Design the replaceable dust filter for a cabinet fan. It lies in a square bay whose floor is a ledge round a 264 mm square opening; measure heights from that ledge. The bay is 278 mm square at 10 mm height and narrows by 4° per side toward the ledge, with 3 mm corner radii. Ribs level with the ledge support the middle. When the front shuts, its ribs come down to 10.5 mm above the ledge and should squeeze the filter's rim by 10 to 20%. Up to 550 m³/h passes, with about 100 Pa across the filter. Staff swap it by hand without tools. Our cutting press takes soft sheet of 12 mm at most. One per unit, 60,000 a year, plus spares.

Dust must not slip round the edge, so the rim's fit matters more than anything else here. A felt pad cut from the roll on a steel-rule die needs no frame: the bay and the front hold it all round.

I take the full 12 mm that the press allows. Shut down to 10.5 mm, the rim is squeezed 12.5%, inside the range asked for. A 10 mm mat would not even touch the front's ribs.

The plan is 278 mm square, equal to the bay's mouth. A light push seats it, and the 4° walls pinch it by 0.7 mm per side at the ledge. The 3 mm corners follow the bay. At 100 Pa the open 264 mm square carries 7 N, which the ribs behind it take, so the felt needs no stiffening.

The part in FreeCAD (millimetres):

```python
"""Filter mat. The filter mat, as large as the mouth of its bay."""

import FreeCAD as App
import Part
from FreeCAD import Vector

BAY = 278
MAT_R, MAT_T = 3, 12

mat = Part.makeBox(BAY, BAY, MAT_T, Vector(-BAY / 2, -BAY / 2, 0))
corners = [e for e in mat.Edges if e.BoundBox.ZLength > MAT_T / 2]
mat = mat.makeFillet(MAT_R, corners)

result = mat
Part.show(result)
```
